- Two fixed stops, both needed each year, end the turn of a display robot's head if its home sensor fails.
- Datum: the top plate's upper face and the head's turning axis.
- Mounting: a 6.6 mm hole in the 3 mm plate, 70 mm from the axis and 48° from straight ahead. The screw comes from below.
- What hits it: a pin in a 16 mm rubber sleeve that hangs from the head on the same 70 mm radius. The sleeve spans 26 to 44 mm above the plate.
- The head works through ±30°. Contact must come between 32° and 38°.
- The head's underside passes 47 mm above the plate.
- Force: the neck motor can push with 1.7 N m, which is 24 N at the pin.

Contact angle sets the diameter. With a 16 mm post against a 16 mm sleeve, the centres are 16 mm apart at contact. On a 70 mm radius that is 2 × asin(8/70) = 13°, so the head stops at 48 − 13 = 35°, 5° beyond its working range.

The height is 40 mm. It overlaps the sleeve by 14 mm and clears the head's underside by 7.

At 24 N, about 33 mm up, the bending is 0.8 N m, or 2 MPa across the threaded foot. Steel would add weight for nothing, so the post is aluminium bar, turned and parted off, with 0.5 mm chamfers. A round post meets the sleeve the same way however it is screwed down, so it needs no key. One M6 thread, 16 mm deep, takes the screw from below.

The model, in OpenSCAD:

```openscad
// Head stop. Its foot lies on z = 0, the top plate's upper face; z is the post's own axis, 70 mm from the head's.

$fn = 96;

PITCH = 1;  // coarse M6 thread
LEAD_IN = 0.5;
POST_THREAD = 16;  // depth of the M6 thread
HEAD_STOP_D = 16;
HEAD_STOP_H = 40;
eps = 0.01;

// A place whose z points down.
module under() {
    rotate([180, 0, 0]) children();
}

module bore(d, depth) {
    translate([0, 0, -depth]) cylinder(d = d, h = depth + eps);
}

// A blind hole that ends in the drill's point.
module drilled(d, depth) {
    point = d / 2 * tan(31);
    rotate_extrude()
        polygon([[0, -depth - point], [d / 2, -depth], [d / 2, eps], [0, eps]]);
}

// A blind thread: drilled four pitches deeper than it is tapped.
module tapped(d, pitch, depth) {
    drilled(d - pitch, depth + 4 * pitch);
    bore(d, depth);
}

// A round bar, chamfered at both ends.
module stud(d, height) {
    r = d / 2;
    rotate_extrude()
        polygon([
            [0, 0], [r - LEAD_IN, 0], [r, LEAD_IN],
            [r, height - LEAD_IN], [r - LEAD_IN, height], [0, height]
        ]);
}

difference() {
    stud(HEAD_STOP_D, HEAD_STOP_H);
    under() tapped(6, PITCH, POST_THREAD);
}
```
